Please design the long side of the frame round a transformer tank's mouth, onto which the cover is bolted. Measure outward from the mouth's edge and down from the frame's top face. The mouth is 814 × 440 mm.

- Cover: eleven M10 bolts, 30 mm out, at 87.4 mm pitch, the end ones 437 mm from the middle. They are shared with the frame's short sides, which meet this part at the corners.
- Gasket: from 7 to 21 mm out.
- Stop bar, 6 mm square: from 44 to 50 mm out.
- Side wall, thin sheet: its inner face is 5 mm out, its top edge 63 mm down.
- Two sling hooks, 395 mm either side of the middle: their backs are 5 mm out, from 15 to 58 mm down. One may pull up with 4,850 N, 28 mm from its back.

Oil pressure adds about 240 N a bolt. Hot oil inside, weather outside. 2,000 a year.

The frame needs a flat top for the cover and an upright face for wall and hooks. A rolled angle gives both, so I saw it from S235 angle, 75 × 50 × 5 mm, with the long leg down.

**Top leg, 50 mm.** Gasket, bolt and stop bar lie side by side on it. The 12 mm holes start 3 mm outside the gasket, so no bolt pierces the seal. Below, the bolt line is 25 mm from the upright leg, which leaves about 16 mm beside an M10 nut for a spanner.

**Upright leg, 75 mm.** The hooks end 58 mm down and the wall begins at 63. The leg goes on to 75 mm, so the wall laps it by 12 mm for its weld.

**Ends.** They are mitred at 45°, 914 mm long outside and 814 inside, so the top face runs on round the corner. The end bolts fall exactly on the mitre, and their holes are drilled through the welded joint. Paint follows welding.

The model, in build123d:

```python
"""Long rim."""

from build123d import *

DOWN = (0, 0, -1)
TANK_L = 824
RIM_H = 75
RIM_W = 50
RIM_T = 5
RIM_X = TANK_L / 2 - RIM_T
BOLT_OUT = 25
LONG_BOLTS = 11
BOLT_X = TANK_L / 2 + BOLT_OUT
BOLT_HOLE = 12
BOLT_XS = [BOLT_X * (2 * i / (LONG_BOLTS - 1) - 1) for i in range(LONG_BOLTS)]


def outline(points, plane=Plane.XY):
    """A closed sketch through the points; a third number rounds that corner."""
    with BuildSketch(plane) as sketch:
        with BuildLine():
            Polyline([point[:2] for point in points], close=True)
        make_face()
        for u, v, *radius in points:
            if radius:
                fillet(sketch.vertices().sort_by_distance((u, v, 0))[0], radius[0])
    return sketch.sketch


def holes(d, points, plane=Plane.XY):
    """Through holes, square to the plane."""
    with Locations(plane), Locations(*points):
        Hole(d / 2)


half = RIM_X
bolts = BOLT_XS

with BuildPart() as piece:
    extrude(outline([(0, 0), (0, -RIM_H), (RIM_T, -RIM_H), (RIM_T, -RIM_T), (RIM_W, -RIM_T), (RIM_W, 0)], Plane.YZ), half + RIM_W, both=True)
    extrude(outline([(-half, 0), (half, 0), (half + RIM_W, RIM_W), (-half - RIM_W, RIM_W)]), RIM_H, dir=DOWN, mode=Mode.INTERSECT)
    holes(BOLT_HOLE, [(x, RIM_T + BOLT_OUT) for x in bolts])

result = piece.part
```
